Job: take torque from a plain motor shaft and pass it to a sun gear, at up to 6,000 rpm and 63 Nm, reversing. Stations are from the motor's mounting face.

- Motor shaft: 24 k6, ends at 50.
- Clamp ring: bore 27, from 14 to 29. It squeezes inward, and pressing starts 1.5 in from its motor-side face. It needs a stop on its gear side. An M3 screw in it points at the axis at 21.5, with its tip at radius 12.5, to keep the slack ring in place.
- Ball bearing 35 x 62 x 14, from 41.5 to 55.5.
- Sun gear: bore 25, from 55.5 to a retaining face at 77.5, driven by a key 8 x 7 x 18. It must clamp the bearing's inner ring.
- A carrier turns from 85 on.

The hub must let go of the shaft when the clamp is slack. Yearly need: 1,000.

Under the clamp the hub has to be thin and springy, yet run true at 6,000 rpm. I turn it from tempered 42CrMo4 bar and grind bearing seat, journal and bore true to one another.

The bore is 24.025 and reaches 52, so the motor shaft stops 2 mm short of its floor. Round it the sleeve is 26.96 outside, a wall of 1.5. Three slots, 3 x 22, start level with the clamp ring's face and make three staves that bend onto the shaft. The 9 mm in front of them stays whole and keeps the staves round. A step to 29 stops the ring, and a 3.4 hole takes the tip of its M3 screw.

A 40 mm shoulder locates the bearing. The 25.03 journal is pressed into the sun and has a tight keyway. It begins 0.2 before the bearing's end, so the sun's face bears on the inner ring and not on the hub. A circlip groove at 77.5 keeps the sun on.

CAD program (OpenSCAD, mm):

```openscad
// Input hub, along z from its motor-side end toward the gears; z = 0 is 5 from the motor's mounting face.

$fn = 96;
eps = 0.01;

LEAD_IN = 0.5;  // chamfer on spigots, seats and bores
BURR = 0.3;  // broken edge
SLIP = 0.04;  // off a seat that slides into its bore
RELIEF_W = 2;  // wheel run-out at ground shoulders
RELIEF_DEPTH = 0.3;
CLEARANCE = 3.4;  // M3
CENTRE_ANGLE = 60;
BEARING_BORE = 35;
BEARING_W = 14;
BEARING_SEAT_D = BEARING_BORE + 0.01;  // k5
KEY_W = 8;
KEY_H = 7;
KEY_L = 18;
KEY_SINK = 4;
CIRCLIP_GROOVE_D = 23.9;  // circlip for a 25 shaft
CIRCLIP_GROOVE_W = 1.3;
X_SEAM = 28.5;
NOSE_L = 4;
ADAPTER_WEB = X_SEAM + NOSE_L;
PLATE_BEARING_Z = 9;
SHOULDER_D = 40;
SUN_W = 23;
SUN_BOSS_L = 6;
SUN_BORE = 25;
SUN_L = SUN_BOSS_L + SUN_W;
SUN_RECESS_DEPTH = 7;
KEY_ANGLE = 0;  // the sun's keyway is longer than the key; its empty ends lie opposite the clamp screw's counterbore in the clamp ring, for balance
MOTOR_SHAFT_D = 24;
HUB_BORE = MOTOR_SHAFT_D + 0.025;  // F6
HUB_BORE_DEPTH = 47;
SLEEVE_D = 27;
SLEEVE_L = 9;  // as far as it stands out of the clamp ring
HUB_NECK_D = 29;
HUB_CONE_L = 2;
HUB_COLLAR_W = 3;
HUB_STEP_BACK = 0.2;
HUB_END = 2.2;
HUB_CENTRE_D = 5;
JOURNAL_D = SUN_BORE + 0.03;  // pressed into the sun
KEYWAY_W = KEY_W - 0.03;  // P9, tight on the key
SLOTS = 3;  // a collet of three staves from the ring's face on; the mouth stays whole and keeps them round
SLOT_W = 3;
SLOT_L = 22;
CLAMP_BORE = SLEEVE_D;
CLAMP_SCREW_Z = 7.5;
CLAMP_W = 2 * CLAMP_SCREW_Z;
X_HUB = 5;
X_INPUT_BEARING = ADAPTER_WEB + PLATE_BEARING_Z;
X_SUN = X_INPUT_BEARING + BEARING_W;
HUB_SEAT_Z = X_INPUT_BEARING - X_HUB;
HUB_JOURNAL_Z = HUB_SEAT_Z + BEARING_W - HUB_STEP_BACK;
HUB_CLIP_Z = X_SUN + SUN_L - SUN_RECESS_DEPTH - X_HUB;
HUB_L = HUB_CLIP_Z + CIRCLIP_GROOVE_W + HUB_END;
HUB_KEY_Z = (HUB_JOURNAL_Z + RELIEF_W + HUB_CLIP_Z) / 2;
HUB_SLOT_Z = SLEEVE_L + SLOT_L / 2;
HUB_STOP_Z = SLEEVE_L + CLAMP_SCREW_Z;

// Corners are [diameter, z] or [diameter, z, chamfer].
HUB_OUTSIDE = [
    [SLEEVE_D - SLIP, 0, BURR],
    [SLEEVE_D - SLIP, SLEEVE_L + CLAMP_W],
    [HUB_NECK_D, SLEEVE_L + CLAMP_W],
    [HUB_NECK_D, HUB_SEAT_Z - HUB_COLLAR_W - HUB_CONE_L],
    [SHOULDER_D, HUB_SEAT_Z - HUB_COLLAR_W],
    [SHOULDER_D, HUB_SEAT_Z, BURR],
    [BEARING_SEAT_D, HUB_SEAT_Z],
    [BEARING_SEAT_D, HUB_JOURNAL_Z, LEAD_IN],
    [JOURNAL_D, HUB_JOURNAL_Z],
    [JOURNAL_D, HUB_L, LEAD_IN]
];
// From the centre hole back to the mouth of the bore.
HUB_INSIDE = [
    [HUB_CENTRE_D, HUB_L],
    [0, HUB_L - point_length(HUB_CENTRE_D, CENTRE_ANGLE)],
    [0, HUB_BORE_DEPTH],
    [HUB_BORE, HUB_BORE_DEPTH],
    [HUB_BORE, 0, BURR]
];
// Grooves are [root diameter, z, width].
HUB_RELIEFS = [
    [BEARING_BORE - 2 * RELIEF_DEPTH, HUB_SEAT_Z, RELIEF_W],
    [SUN_BORE - 2 * RELIEF_DEPTH, HUB_JOURNAL_Z, RELIEF_W]
];
HUB_BORE_RELIEF = [MOTOR_SHAFT_D + 2 * RELIEF_DEPTH, HUB_BORE_DEPTH - RELIEF_W, RELIEF_W];
HUB_GROOVE = [CIRCLIP_GROOVE_D, HUB_CLIP_Z, CIRCLIP_GROOVE_W];

SLOT_ANGLES = [for (k = [0:SLOTS - 1]) -90 + 360 * k / SLOTS];

function point_length(d, angle) = d / 2 / tan(angle / 2);

// The point that lies size away from corner a toward corner b.
function toward(a, b, size) =
    let (v = [(b[0] - a[0]) / 2, b[1] - a[1]], step = v / norm(v) * size)
    [a[0] + 2 * step[0], a[1] + step[1]];

// The points [diameter, z] of a turned outline, with its chamfers cut.
function chamfered(corners) =
    let (n = len(corners))
    [for (k = [0:n - 1])
        let (c = corners[k])
        each len(c) < 3
            ? [c]
            : [for (j = [k + n - 1, k + 1]) toward(c, corners[j % n], c[2])]];

// The section that is revolved for a turned piece.
module half_section(corners) {
    polygon([for (p = chamfered(corners)) [p[0] / 2, p[1]]]);
}

module groove_section(groove, open_d) {
    r = min(groove[0], open_d) / 2;
    translate([r, groove[1]])
        square([abs(open_d - groove[0]) / 2, groove[2]]);
}

// A slot along z, cut from the origin toward +x.
module slot(length, width, depth) {
    rotate([0, 90, 0])
        linear_extrude(depth)
            hull()
                for (side = [-1, 1])
                    translate([side * (length - width) / 2, 0])
                        circle(d = width);
}

difference() {
    rotate_extrude()
        difference() {
            half_section(concat(HUB_OUTSIDE, HUB_INSIDE));
            for (groove = concat(HUB_RELIEFS, [HUB_GROOVE]))
                groove_section(groove, SHOULDER_D + 2 * eps);
            groove_section(HUB_BORE_RELIEF, 0);
        }

    // keyway
    rotate(KEY_ANGLE)
        translate([SUN_BORE / 2 - KEY_SINK, 0, HUB_KEY_Z])
            slot(KEY_L, KEYWAY_W, KEY_H);

    // collet slots
    for (angle = SLOT_ANGLES)
        rotate(angle)
            translate([0, 0, HUB_SLOT_Z])
                slot(SLOT_L, SLOT_W, CLAMP_BORE);

    // stop screw
    translate([0, 0, HUB_STOP_Z])
        rotate([-90, 0, 0])
            cylinder(d = CLEARANCE, h = CLAMP_BORE);
}
```
